- Carries the operator's mark on the front of a delivery vehicle, in the body colour.
- It sits on a dark plastic lamp panel. The lamp surrounds on that panel stand 4 mm out from it, and the badge's face should be level with them.
- Datum: the badge's centre, on the vehicle's centreline.
- The panel leans back about 8° there, and falls away by just under 1 mm at 45 mm to each side. Its surface data is supplied.
- Lamp-panel perforations begin 56 mm to each side. A camera's head ends 64 mm below the centre.
- No load beyond washing and wind; sun and rain.
- 200 a year, and the shape may change with the operator.

Two hundred a year, with a shape that may change, does not pay for a mould. The badge is printed in PA12 powder and painted yellow; the paint also shields the nylon from sunlight.

It is a 90 mm square with 20 mm corner radii. That leaves 11 mm to the nearest perforations and 19 mm to the camera's head, so it reads as a separate mark.

Both faces follow the body's curve. A flat back would stand off the panel by almost 1 mm at the sides, and the glue line would show. Printing gives the curved back at no extra cost. The thickness of 4 mm brings the front level with the lamp surrounds.

Glue over the whole back is enough for so light a part, and needs no holes in the panel.

The part in build123d (millimetres):

```python
"""Badge. Origin on the road under the vehicle's front axle, not at the badge's centre, which lies at x = 0, z = BADGE_Z; x to the vehicle's left, y rearward, z up."""

import math
from functools import cache
from itertools import accumulate
from build123d import *

LOWER = ((140, 484, -440, 2040, 230, 130, 4, 0), (220, 494, -461, 2070, 255, 130, 4, 1), (330, 503, -470, 2088, 275, 140, 4, 12), (450, 507, -468, 2092, 285, 150, 4, 12),
         (560, 507, -448, 2090, 285, 170, 4, 4), (650, 503, -438, 2082, 290, 190, 4, 0), (700, 498, -434, 2074, 300, 210, 4, 0), (730, 491, -430, 2066, 300, 220, 5, 0))
SKIN = 4
OUTER = (0, SKIN)
BADGE_Z = 570
BADGE = 90


def outline(plane, corners):
    """A sketch through corners (u, v), or (u, v, radius) where they are rounded."""
    with BuildSketch(plane) as sketch:
        Polygon(*[c[:2] for c in corners], align=None)
        for u, v, radius in (c for c in corners if len(c) == 3):
            fillet(sketch.vertices().sort_by_distance((u, v, 0))[0], radius)
    return sketch.sketch


def oblong(u0, u1, v0, v1, radius=0):
    return [(u, v, radius) if radius else (u, v) for u, v in ((u0, v0), (u1, v0), (u1, v1), (u0, v1))]


def prism(plane, corners, depth, mode=Mode.ADD):
    return extrude(outline(plane, corners), depth, dir=plane.z_dir, mode=mode)


def faired(rows):
    """Twice as many rows, on the cubic B-spline that the given ones control."""
    rows = [[2 * a - b for a, b in zip(*rows[:2])], *rows, [2 * b - a for a, b in zip(*rows[-2:])]]
    out = []
    for i in range(2 * len(rows) - 5):
        weights = (1 / 48, 23 / 48, 23 / 48, 1 / 48) if i % 2 else (1 / 6, 4 / 6, 1 / 6)
        out.append([sum(w * v for w, v in zip(weights, column)) for column in zip(*rows[i // 2:])])
    return out


def waterline(z, half, front, rear, front_depth, rear_depth, narrowing, waist):
    """Points round the body at one height, from the middle of the tail."""
    corner = []
    for k in range(9):
        across, along, r = math.sin(math.pi * k / 16), abs(math.cos(math.pi * k / 16)), 1
        for _ in range(30):
            r /= ((r * across) ** 2 + (r * along) ** 3) ** 0.4
        corner.append((half * r * across, r * along))
    a, b = front + front_depth, rear - rear_depth
    flank = [(half - waist * (0.3 < f < 0.7), a + (b - a) * f) for f in (0.06, 0.16, 0.32, 0.5, 0.68, 0.84, 0.94)]
    side = [(x, a - front_depth * y) for x, y in corner] + flank + [(x, b + rear_depth * y) for x, y in corner[::-1]]
    side = [Vector(x * (1 - narrowing / 100 * ((2 * y - front - rear) / (rear - front)) ** 2), y, z) for x, y in side]
    return [Vector(-p.X, p.Y, z) for p in side[:0:-1]] + side[:-1]


@cache
def hull(rows, depth=0, end=0):
    """The body as one solid, depth under its outer surface; for the rear end, its surface closes at the nose."""
    lines, wires = [waterline(*row) for row in faired(rows)], []
    lines = [line[end * len(line) // 2:] + line[:end * len(line) // 2] for line in lines]
    middle = lines[len(lines) // 3]
    spacing = [0, *accumulate((b - a).length ** 0.8 for a, b in zip(middle, middle[1:] + middle[:1]))]
    for i, line in enumerate(lines):
        below, above, points = lines[max(i - 1, 0)], lines[min(i + 1, len(lines) - 1)], []
        for j, p in enumerate(line):
            a, b = p - line[j - 1], line[(j + 1) % len(line)] - p
            points.append(p - (a / a.length ** 2 + b / b.length ** 2).cross(above[j] - below[j]).normalized() * depth)
        if line is below or line is above:
            level = sum(p.Z for p in points) / len(points)
            points = [Vector(p.X, p.Y, level) for p in points]
        wires.append(Wire([Edge.make_spline(points, periodic=True, parameters=spacing)]))
    return Solid.make_loft(wires)


def skin(rows, layer=OUTER, end=0):
    """Keeps the part of the body's shell that lies in what has been drawn."""
    add(hull(rows, layer[0], end), mode=Mode.INTERSECT)
    add(hull(rows, layer[1], end), mode=Mode.SUBTRACT)


FRONT_VIEW = Plane.XZ.offset(200)

with BuildPart() as badge:
    prism(FRONT_VIEW, oblong(-BADGE / 2, BADGE / 2, BADGE_Z - BADGE / 2, BADGE_Z + BADGE / 2, 20), 400)
    skin(LOWER)

result = badge.part
```
